A 9.94 mm latch shaft turns in this bearing, which sits in a 16.5 mm hole in the 3 mm steel door of a freeze dryer. With the door's front face as datum, the handle's hub runs on a plastic washer, 18 mm across and 2 mm thick, whose front is 10 mm forward, and the latch tongue's face lies 12.3 mm back, with a wave washer that needs a 0.8 mm gap before it. The user's 50 N acts 37 mm forward and the tongue's 126 N sideways, square to it, 15 mm back, with a backward pull of 170 N 42 mm off the axis; the bearing is in plain view, gets wiped with wet cloths, and 150 are made a year.

The two washers fix where the bearing ends: 8 mm in front of the door and 11.5 mm behind it. That gives a 10 mm bore 19.5 mm long, in which the shaft has 0.06 mm of play. The backward pull tips the shaft, which puts 170 × 42 / 19.5 = 366 N on each end of it. The user's 50 N can add 50 × 48.5 / 19.5 = 124 N at the front end, and the tongue's 126 N acts square to that, so one end bears at most about 490 N. Even on a 5 mm length that is only 10 MPa, so aluminium 6061 is enough. It is turned from bar and anodised black for looks and cleaning.

The rear is threaded M16 × 1.5 and passes the door's hole. A thin nut, 8 mm high, clamps the plate and leaves the bearing's end standing out by 0.5 mm, so the wave washer runs on the bearing and not on the nut.

A 33 mm flange covers the hole and spreads the clamping. Its front tapers to 24 mm, which still supports the whole plastic washer. A relief 2.5 mm wide next to the flange lets the thread end inside the plate's thickness, so the nut can pull tight.

CAD program (FreeCAD, mm):

```python
"""Rosette."""

import FreeCAD as App
import Part
from FreeCAD import Vector

ROSE_D, ROSE_H, ROSE_NECK = 33, 8, 24
ROSE_THREAD = 16
ROSE_L = 11.5
ROSE_RELIEF = (13.8, 2.5)
SPINDLE_D = 10

relief, width = ROSE_RELIEF[0] / 2, ROSE_RELIEF[1]

# half section of (radius, z) corners
profile = [
    (SPINDLE_D / 2, ROSE_H),
    (ROSE_NECK / 2, ROSE_H),
    (ROSE_D / 2, ROSE_H / 2),
    (ROSE_D / 2, 0),
    (relief, 0),
    (relief, -width),
    (ROSE_THREAD / 2, -width),
    (ROSE_THREAD / 2, 1 - ROSE_L),
    (ROSE_THREAD / 2 - 1, -ROSE_L),
    (SPINDLE_D / 2, -ROSE_L),
]

points = [Vector(r, 0, z) for r, z in profile]
section = Part.Face(Part.makePolygon(points + points[:1]))
result = section.revolve(Vector(0, 0, 0), Vector(0, 0, 1), 360)

Part.show(result)
```
